- Holds one end of a Ø1.5 mm carbon rod in a frame wall. The rod must stay centred yet shake 0.2 µm lengthwise at 50 kHz.
- Datum: rod axis and the wall's outer face.
- The wall is 1.8 mm thick with a Ø3.2 mm bore, opened to Ø3.7 at the outer face.
- At the front wall a thin piezo disc, bonded to the rod, has its back 1.75 mm outside the wall. The bush sets that position, and the disc's rim must stay free. A lead covers the disc's back from 1.15 mm off the axis outward.
- At the rear wall the rod ends 1.25 mm outside, and needs a place for a drop of soft adhesive.
- A table passes 3.0 mm above the axis; the fillet of the frame's nose starts 3.0 mm to one side.
- Load 0.2 N radial, 0.7 N axial; indoors, 0 to 50 °C.
- 1,200 a year, serving both walls.

Rubber grips the rod sideways and shears easily along it, which is what the shaking rod needs. I choose NBR, compression moulded, since a soft part with a flange and a cone is hard to cut cleanly.

The body is 3.35 mm in diameter for the 3.2 mm bore, and its hole is 1.35 mm for the 1.5 mm rod. Both are 0.15 mm tight, so the rod centres itself; the axial grip needs testing. The body is 1.4 mm long and stays inside the 1.8 mm wall.

A flange 5.9 × 4 × 0.8 mm stops the bush against the wall. A conical boss adds 0.95 mm, which makes the 1.75 mm to the disc. It narrows to 2.2 mm, so it touches only the disc's middle, inside the lead. At the rear the rod ends 0.5 mm short of the boss's tip and leaves a small cup for the adhesive. Lead-ins at both ends help the rod through.

The model, in CadQuery:

```python
"""Rod bush. The rod's axis is z; the flange bears on the wall at z = 0."""

import cadquery as cq

ROD_D = 1.5
STROKE = 15
OVERTRAVEL = 0.1  # at each end
END = STROKE / 2 + OVERTRAVEL
BLOCK_L = 8.2
WALL_T = 1.8
INNER = BLOCK_L / 2 + END
OUTER = INNER + WALL_T
BORE_D = 3.2
FLEX_T = 0.05
BUSH_L, BUSH_SQUEEZE = 1.4, 0.15  # drawn this much tight on rod and bore, so the rod centres itself
FLANGE_W, FLANGE_FOOT, FLANGE_R, FLANGE_T = 5.9, 2, 0.4, 0.8
FLANGE_TOP, FLANGE_CROWN = 2, 2.2
BOSS_D, BOSS_TIP = 3.3, 2.2  # the disc is pushed home against the boss
MOTOR_FACE = -15.2
BOSS_H = -MOTOR_FACE + FLEX_T - OUTER - FLANGE_T

outer, bore = (BORE_D + BUSH_SQUEEZE) / 2, (ROD_D - BUSH_SQUEEZE) / 2
flange = (
    cq.Workplane("XY")
    .box(FLANGE_W, FLANGE_FOOT + FLANGE_TOP, FLANGE_T, centered=(True, False, False))
    .translate((0, -FLANGE_FOOT, 0))
    .edges("|Z and <Y")
    .fillet(FLANGE_R)
    .edges("|Z and >Y")
    .fillet(FLANGE_CROWN)
)
boss = cq.Workplane(obj=cq.Solid.makeCone(BOSS_D / 2, BOSS_TIP / 2, BOSS_H, pnt=cq.Vector(0, 0, FLANGE_T)))
bush = (
    cq.Workplane("XY")
    .circle(outer)
    .extrude(-BUSH_L)
    .faces("<Z")
    .edges()
    .chamfer(0.2)
    .union(flange)
    .union(boss)
)
# The bore has a lead-in at each end
for end in (">Z", "<Z"):
    bush = bush.faces(end).workplane(origin=(0, 0, 0)).cskHole(2 * bore, 2 * (bore + 0.2), 90)

result = bush
```
